- Carries the lower electrode cap of a spot welding gun, and brings it force, current and cooling water.
- Datum: the flat seat on the arm. The arm's nose is 27 mm wide there; its axis lies 17 mm below the seat, with a 16 mm water bore along it. An M18 x 1.5 hole leads from the seat into that bore; its mouth is counterbored 19.2 mm, 2.65 mm deep, for an O-ring.
- Cap: ISO 5821, 16 x 20, on a 12 mm taper of 1:10, gripped over 8 mm. Its working face must stand 127.3 mm from the seat.
- Water: a 5 mm tube with a 4 mm bore stands in the middle and ends level with the holder's tip. The return runs around it, at up to 6 bar.
- Load: 6 kN along the axis, and 6 kA lasting.
- Panel flanges pass close by, so it must stay within 30 mm across.
- It gets bent in crashes and is replaced on the robot with hand tools.
- Yearly need: 150.

Force, current and heat all pass through this piece, so it is CuCrZr, a copper that stays hard when warm. It is turned from hexagon bar, which leaves a 24 mm spanner collar, 10 mm high, without milling.

An M18 x 1.5 thread fixes it, so a bent holder comes off with one spanner. The collar's face seats on the arm and carries the force. An O-ring in the thread's relief seals the water.

The shank is 20 mm and narrows over its last 17 mm to meet the cap. The bore is 9 mm at first, then 7 mm toward the taper to save wall. At the cap's rim that leaves 75 mm², so 6 kN gives about 80 MPa. Around the 5 mm tube the 7 mm bore still leaves 19 mm² for the return, more than the tube's own 12.6 mm².

The model, in OpenSCAD:

```openscad
// Lower holder.

$fn = 96;

LOWER_AXIS = -93;           // the arm's axis, in its own jaw
LOWER_TIP = [-362, 51];
HOLDER_LEAN = 3.5;          // each holder leans toward the pivot, so that both stand in one line when the caps meet
RELIEF = 2.65;
SEAT_Z = 17;
HOLDER_D = 20;
HOLDER_AF = 24;
COLLAR_H = 10;
HOLDER_M = 18;
HOLDER_NECK = 16;
HOLDER_THREAD = 12;
HOLDER_BORES = [9, 7];
HOLDER_WAY = 68;
CAP_H = 20;
CAP_TAPER = 12;
CAP_GRIP = 8;
eps = 0.01;

TIP_HEIGHT = LOWER_TIP[1] - LOWER_AXIS;
reach = TIP_HEIGHT / cos(HOLDER_LEAN) - SEAT_Z;
cone = 17;
lead = 1;                   // the chamfer at the thread's end

neck = reach - CAP_H - 1.5;
tip = reach - CAP_H + CAP_GRIP;
wide = HOLDER_BORES[0];
narrow = HOLDER_BORES[1];

module hexagon(af) {
    circle(d = af / cos(30), $fn = 6);
}

module turned_body() {
    rotate_extrude()
        polygon([
            [0, -HOLDER_THREAD],
            [HOLDER_M / 2 - lead, -HOLDER_THREAD],
            [HOLDER_M / 2, -HOLDER_THREAD + lead],
            [HOLDER_M / 2, -RELIEF],
            [HOLDER_NECK / 2, -RELIEF],
            [HOLDER_NECK / 2, 0],
            [HOLDER_D / 2, 0],
            [HOLDER_D / 2, neck - cone],
            [14 / 2, neck],
            [(CAP_TAPER + 0.15) / 2, neck],
            [(CAP_TAPER - CAP_GRIP / 10) / 2, tip],
            [0, tip]
        ]);
}

module bores() {
    translate([0, 0, -HOLDER_THREAD - eps])
        cylinder(d = wide, h = HOLDER_THREAD + HOLDER_WAY + eps);
    translate([0, 0, HOLDER_WAY - eps])
        cylinder(d = narrow, h = tip - HOLDER_WAY + 2 * eps);
}

difference() {
    union() {
        turned_body();
        linear_extrude(COLLAR_H) hexagon(HOLDER_AF);
    }
    bores();
}
```
